The middle finger of a prosthetic hand is a flat metal blade, 4 mm thick, that needs a soft covering to grip with and to fill a thin silicone glove. From the knuckle axis, x toward the thumb and y toward the tips, the blade's back edge runs through (2.5, 31.7), (5.1, 40.9), (28.5, 60.4) and (45.3, 64.7), and its pad edge through (11.5, 29.8), (13.5, 37.6), (30, 55.2) and (42.9, 57.6), with 0.8 mm corners at the tip; neighbouring fingers stand 16.5 mm away on both sides. The covering must go on by hand without tools, stay on under a pinch of up to 60 N, and be available 2,000 times a year for use from -10 to 45 °C.

Measured square to its back edge, the blade is only about 5 mm deep at its bend but 6.2 mm at the tip, whose end face slants. A closed sleeve that stretches over the tip therefore locks itself behind it, without glue or screws. Round the 4 mm blade that is a stretch of about an eighth, which TPU bears. It also lets the injection-moulded sleeve be pulled off its steel core.

The hollow has the blade's exact shape. The wall is 1.5 mm on back and pad, 2.7 mm on the flat sides and 2.3 mm at the tip, where the pinch lands. This makes the finger 9.4 mm wide and leaves 7.1 mm to an equal neighbour for the glove.

Long edges are rounded with 3.4 mm and the tip with 1.1 mm, so that nothing cuts into the silicone. A bead 0.5 mm high runs round the mouth on back and pad.

The part in CadQuery (millimetres):

```python
"""Middle sleeve."""

import cadquery as cq

CORE_T = 4
SLEEVE_W, SLEEVE_EDGE, SLEEVE_WALL, SLEEVE_TIP, TIP_WALL = 9.4, 3.4, 1.5, 1.1, 2.3
SLEEVES = {
    "middle": [((1, 32), (13, 29.5)), ((3.5, 41.5), (15, 37)), ((28, 62), (30.5, 53.5)), ((48.5, 67), (45, 56.5))],
}
SLEEVE_BEAD = [(0, 0.5), (1.3, 0.5), (3, 0)]  # on back and pad at the mouth: distance from it, and height


def blade(digit):
    """The two edges of a digit's core, from the sleeve's mouth to its tip: the sleeve's outline less its wall."""
    stations, edges = [[cq.Vector(p) for p in station] for station in SLEEVES[digit]], [[], []]
    for side in (0, 1):
        for k, station in enumerate(stations):
            near = (stations[max(k - 1, 0)][side], stations[min(k + 1, len(stations) - 1)][side])
            across = (station[1 - side] - station[side]).normalized()
            lean = min(abs(across.cross((p - station[side]).normalized()).z) for p in near if p != station[side])
            point = station[side] + across * (SLEEVE_WALL / lean)
            if k == len(stations) - 1:
                point = point - (point - edges[side][-1]).normalized() * (TIP_WALL / lean)
            edges[side].append(point)
    return [[(p.x, p.y) for p in edge] for edge in edges]


def core_body(digit):
    """The core from the knuckle to the tip, with the tip's corners rounded."""
    back, pad = blade(digit)
    return (
        cq.Workplane("XY", origin=(0, 0, -CORE_T / 2))
        .polyline([(0, 0)] + pad + back[::-1])
        .close()
        .extrude(CORE_T)
        .edges("|Z")
        .filter(lambda e: e.Center().x > 40)
        .fillet(0.8)
    )


def sleeve_body(digit):
    mouth, *beyond = [[cq.Vector(p) for p in station] for station in SLEEVES[digit]]
    bead = [([a + (b - a).normalized() * along for a, b in zip(mouth, beyond[0])], high) for along, high in SLEEVE_BEAD]
    sections = []
    for (back, pad), high in bead + [(station, 0) for station in beyond]:
        across = pad - back
        middle = back + across * 0.5
        plane = cq.Plane(origin=middle, xDir=across, normal=cq.Vector(-across.y, across.x, 0))
        section = (
            cq.Sketch()
            .rect(across.Length + 2 * high, SLEEVE_W)
            .vertices()
            .fillet(min(SLEEVE_EDGE, 0.47 * across.Length))
            .reset()
        )
        sections.append(section.moved(cq.Location(plane)))
    return (
        cq.Workplane("XY")
        .placeSketch(*sections)
        .loft(ruled=True)
        .faces(cq.selectors.NearestToPointSelector(middle.toTuple()))
        .edges()
        .fillet(SLEEVE_TIP)
    )


digit = "middle"

result = sleeve_body(digit).cut(core_body(digit))
```
